- Carries the magnets of a small outrunner motor round its stator and drives the shaft.
- Datum: underside of the motor base, z = 0.
- Shaft: 1.5 mm h6, with a 2.1 mm stop whose top is at z 6.5.
- Steel flux ring: bore 13.0 mm, outside 13.8 mm, top at z 6.9; it must be held central.
- Twelve magnets, 2.4 mm wide, between radii 5.7 and 6.48, tops at z 5.55; they need even spacing.
- Windings reach z 6.05 within radius 4.8, and need air.
- Propeller hub, 5 mm across, sits at z 8.5. A removal fork just under 1 mm thick must pass beneath it.
- Runs at 45,000 rpm with 2.6 mN m, and 81,400 rpm unloaded; low inertia matters.
- 200,000 a year, visible from above.

Low inertia and true running call for aluminium 6061-T6. Bore and spigot are turned in one chucking so that the magnets run true to the shaft; the rest is milled and the part is anodised.

The hub is 3.6 mm across and grips the shaft over 1.9 mm, above a 0.1 mm lead-in, with 0.02 mm of interference. Even at 50 MPa pressure and 0.15 friction it holds about 50 mN m, nineteen times the torque.

The 13.02 mm spigot presses into the flux ring. Its lower end is a comb of twelve 2.5 mm slots, which space the magnets and seat their tops at z 5.55.

The deck's underside at z 6.5 clears the windings by 0.45 mm. Its top at z 7.5 leaves the fork 1 mm under the propeller. Three petal windows and three wider ones let air through and remove mass. The outer rim is cut down to z 7.2 between the petals, whose edges stand proud.

The model, in build123d:

```python
"""Rotor bell."""

from build123d import *

LEAD_IN = 0.1
STATOR_LOW = 3.3
SHEET_T = 0.35
SHEETS = 6
STACK = SHEETS * SHEET_T
STATOR_MID = STATOR_LOW + STACK / 2
POLES = 12
MAGNET_W = 2.4
MAGNET_H = 2.4
MAGNET_PLAY = 0.1
MAGNET_TOP = STATOR_MID + MAGNET_H / 2
BELL_D = 13.8
RING_BORE = 13.0
RING_LEAD_IN = 0.15
DECK_LOW, RING_TOP, DECK_TOP, PETAL_TOP, BELL_TOP = 6.5, 6.9, 7.2, 7.5, 8.5
BELL_BORE = 1.48
BELL_HUB_D = 3.6
SPIGOT_D = RING_BORE + 0.02
SPIGOT_BORE = 11.5
COMB_LOW = MAGNET_TOP - 0.5
PETAL_FROM, PETAL_TO, PETAL_W, PETAL_RIM, WINDOW_R, RIM_R = 2.3, 6.0, 3.1, 0.55, 5.5, 5.0


def turned(points):
    """A body of revolution about z from (radius, height) corners."""
    with BuildPart() as body:
        with BuildSketch(Plane.XZ):
            Polygon(*points, align=None)
        revolve(axis=Axis.Z)
    return body.part


def petal(grow=0.0):
    """Outline of a petal window along x."""
    half = PETAL_W / 2
    with BuildSketch() as leaf:
        Polygon((PETAL_FROM, -0.7), (PETAL_FROM + 0.7, -half), (PETAL_TO - 1.3, -half), (PETAL_TO, -0.7), (PETAL_TO, 0.7), (PETAL_TO - 1.3, half), (PETAL_FROM + 0.7, half), (PETAL_FROM, 0.7), align=None)
        fillet(leaf.vertices(), 0.8)
        if grow:
            offset(amount=grow)
    return leaf.sketch


def bell_windows():
    """The three wide windows between the petals."""
    with BuildSketch() as windows:
        Circle(WINDOW_R)
        Circle(PETAL_FROM + 0.3, mode=Mode.SUBTRACT)
        with PolarLocations(0, 3):
            add(petal(PETAL_RIM), mode=Mode.SUBTRACT)
        offset(amount=-0.55)
        offset(amount=0.55)
    return windows.sketch


bore, spigot = BELL_BORE / 2, SPIGOT_D / 2
with BuildPart() as bell:
    add(turned([(bore, DECK_LOW + LEAD_IN), (bore + LEAD_IN, DECK_LOW), (SPIGOT_BORE / 2, DECK_LOW), (SPIGOT_BORE / 2, COMB_LOW), (spigot - RING_LEAD_IN, COMB_LOW), (spigot, COMB_LOW + RING_LEAD_IN),
                (spigot, RING_TOP), (BELL_D / 2, RING_TOP), (BELL_D / 2, PETAL_TOP), (BELL_HUB_D / 2, PETAL_TOP), (BELL_HUB_D / 2, BELL_TOP), (bore, BELL_TOP)]))
    with BuildSketch(Plane.XY.offset(MAGNET_TOP)):  # the spigot ends in a comb, which spaces and seats the magnets
        with PolarLocations(spigot, POLES):
            Rectangle(3, MAGNET_W + MAGNET_PLAY)
    extrude(amount=-1, mode=Mode.SUBTRACT)
    with BuildSketch(Plane.XY.offset(DECK_TOP)):  # the rim lies lower than the petals
        Circle(BELL_D / 2 + 1)
        Circle(RIM_R, mode=Mode.SUBTRACT)
        with PolarLocations(0, 3):
            add(petal(PETAL_RIM), mode=Mode.SUBTRACT)
    extrude(amount=1, mode=Mode.SUBTRACT)
    with BuildSketch(Plane.XY.offset(DECK_LOW - 0.1)):
        add(bell_windows())
        with PolarLocations(0, 3):
            add(petal())
    extrude(amount=2, mode=Mode.SUBTRACT)

result = bell.part
```
